Low in the flooded belly of a survey vehicle that works at 200 m, a float must add at least 45 N of lift under an equipment deck. It is fixed to the deck's flat underside, which is 478 mm wide; from the deck's aft edge a frame stands 50 mm further aft, and bolt heads begin 94 mm forward, 91 mm to each side of the centreline. Two 80 mm holes through the deck are centred 85 mm forward of that edge, 160 mm to each side. The hull's skin below has an inside radius of 260.5 mm about an axis 101 mm above that underside, and water must still reach a 17 mm drain on the centreline, 50 mm forward of the deck's edge. Twelve are needed a year.

45 N of lift in a space this short calls for a light material that 20 bar doesn't crush: rigid closed-cell PVC foam of 150 kg/m³, rated for 200 m.

The block is 135 mm long, which fits between the frame and the bolt heads, 400 mm wide and 124 mm deep. Its lower corners follow a 258 mm radius, 2.5 mm inside the skin. The bottom is cut flat, so 35 mm stays open above the drain for water to run along the belly.

That outline encloses about 6.2 L, and 6.2 × (1.025 − 0.15) × 9.81 = 53 N of lift. The top is flat for glue; 45 mm of it stands out aft of the deck. It covers a little over half of each 80 mm hole, which leaves about 300 cm² to glue and the rest of the hole open to water.

The section is the same all along, so the outline is milled halfway from each end with an ordinary long cutter. No mould is needed for a dozen blocks.

The model, in OpenSCAD:

```openscad
// Belly foam. x runs forward from its aft face, 45 mm aft of the deck's edge; z is up from the hull's axis, 101 mm above the deck's underside.

$fn = 360;

HULL_R = 266.5;
WALL = 6;
RAIL_Z = 75;
RAIL_H = 40;
RAIL_TOP = RAIL_Z + RAIL_H / 2;
DECK = 6;
// stations of its two ends along the hull, half its width, and its depth; water passes below it to the drain
BELLY_FOAM = [1455, 1590];
BELLY_FOAM_HALF = 200;
BELLY_FOAM_DEPTH = 124;

function length(span) = span[1] - span[0];

module block() {
    rotate([90, 0, 90])
        linear_extrude(length(BELLY_FOAM))
            intersection() {
                circle(HULL_R - WALL - 2.5);
                translate([-BELLY_FOAM_HALF, -RAIL_TOP - DECK - BELLY_FOAM_DEPTH])
                    square([2 * BELLY_FOAM_HALF, BELLY_FOAM_DEPTH]);
            }
}

block();
```
